- Two of these grip a power cable from opposite sides behind a plug, so that a 200 N pull never reaches the terminals.
- Datum: cable axis, with y the closing direction and x across it.
- Cable: 26 mm nominal, 25 to 28.5 mm, rubber jacket.
- The jaws close through windows in a round cap 67 mm across. Each window is 14.8 mm wide along the cable at y = 0 and widens by 1.5° per side outward.
- Posts in the cap start at x = ±19 mm and rise to y = 6.5 mm.
- Two M4 × 50 socket screws run along y at x = ±26 mm. Their 7 mm heads bear on one jaw; locking nuts, 7 mm across flats and 5 mm high, bear on the other and must not turn.
- Hands hold the plug close by, so no sharp corners outside.
- 20,000 a year.

Both sides do the same work, so one shape serves for both and needs one mould. Its end pockets are hexagons, 7.2 mm across flats at the seat: they hold a nut, and a round screw head drops in as well.

PA6-GF30 V0 is moulded in a straight pull along y, parted at the foot of the arched back's rounded rim. The back rises to 33.5 mm at the middle, level with the cap.

The inside is cored out, which leaves two webs about 2.5 mm thick. Their edges are arcs of 12.2 mm radius, so they bite 0.8 mm into a 26 mm jacket; a solid face would spread the same force over the whole width.

The screw seats lie 20.5 mm from the axis, on 3 mm of plastic. On the thickest cable they are 43.5 mm apart, and a 50 mm screw still passes the nut by 1.5 mm.

The outside is shaped for hands. The ends of the arch (`JAW_EAR`) rise to 30 mm, so that at the screws the back stands 11 mm above the seat. The screw ends reach 9 mm past the seat on a 26 mm cable and 10 mm on a 25 mm one, and so stay sunk on every cable; with the arch's ends at 24 mm the back would stand only 7.6 mm above the seat, and they would stick out by 1.4 mm and 2.4 mm. The rim of the back has a 0.5 mm radius, and so have the lower edges of the jaw's two ends, which stand up to 5 mm out past the cap.

CAD program (CadQuery, mm):

```python
"""Clamp jaw."""

import cadquery as cq
import math

DRAFT = 0.6
SPLIT_DRAFT = 1.5
WALL = 3
JAW_W, JAW_TOP, JAW_EAR, JAW_SEAT, JAW_SPAN = 16, 33.5, 30, 20.5, 52
CABLE_D = 26
BITE = 0.8
EDGE_R = 0.5


def level(body, y, way):
    """Stand a body drawn on XY at height y, so that it grows up (1) or down (-1)."""
    return body.rotate((0, 0, 0), (1, 0, 0), -90 * way).translate((0, y, 0))


def jaw_outline(skin=0):
    end = JAW_SPAN / 2 + JAW_W / 2
    return (
        cq.Workplane("XY")
        .moveTo(-end, JAW_EAR - skin)
        .threePointArc((0, JAW_TOP - skin), (end, JAW_EAR - skin))
        .lineTo(end, 0)
        .lineTo(-end, 0)
        .close()
        .extrude(JAW_W, both=True)
    )


under, lip, ends = JAW_SEAT - WALL, 7, [(-JAW_SPAN / 2, 0), (JAW_SPAN / 2, 0)]

channel_profile = cq.Sketch().rect(JAW_SPAN - 12, JAW_W - 6).vertices().fillet(1.5)
channel = cq.Workplane("XY").placeSketch(channel_profile).extrude(JAW_TOP, taper=DRAFT)
channel = level(channel, 0, 1).intersect(jaw_outline(WALL))

profile = jaw_outline()
for side in (-1, 1):
    points = [(11, 0), (JAW_SPAN, 0), (JAW_SPAN, under), (18, under)]
    profile = profile.cut(
        cq.Workplane("XY")
        .polyline([(side * x, y) for x, y in points])
        .close()
        .extrude(JAW_W, both=True)
    )
profile = profile.cut(
    cq.Workplane("XY").circle(CABLE_D / 2 - BITE).extrude(JAW_W, both=True)
)

jaw = (
    cq.Workplane("XY")
    .slot2D(JAW_SPAN + JAW_W, JAW_W)
    .extrude(JAW_TOP - lip, taper=SPLIT_DRAFT)
)
jaw = level(jaw, JAW_TOP, -1).intersect(profile)

# for hands: rounds the lower edges of both ends, then the rim of the back
jaw = jaw.faces("-Y").edges("<X or >X").fillet(EDGE_R)
jaw = jaw.faces(">Y").edges().fillet(EDGE_R)
jaw = jaw.cut(channel)

# takes the head of an M4 screw, or holds its nut
pockets = (
    cq.Workplane("XY")
    .pushPoints(ends)
    .polygon(6, 2 * 3.72 / math.cos(math.pi / 6))
    .extrude(JAW_TOP - JAW_SEAT, taper=DRAFT)
)
jaw = jaw.cut(level(pockets, JAW_TOP, -1))

holes = cq.Workplane("XY").pushPoints(ends).circle(2.25).extrude(WALL)
jaw = jaw.cut(level(holes, under, 1))

result = jaw
```
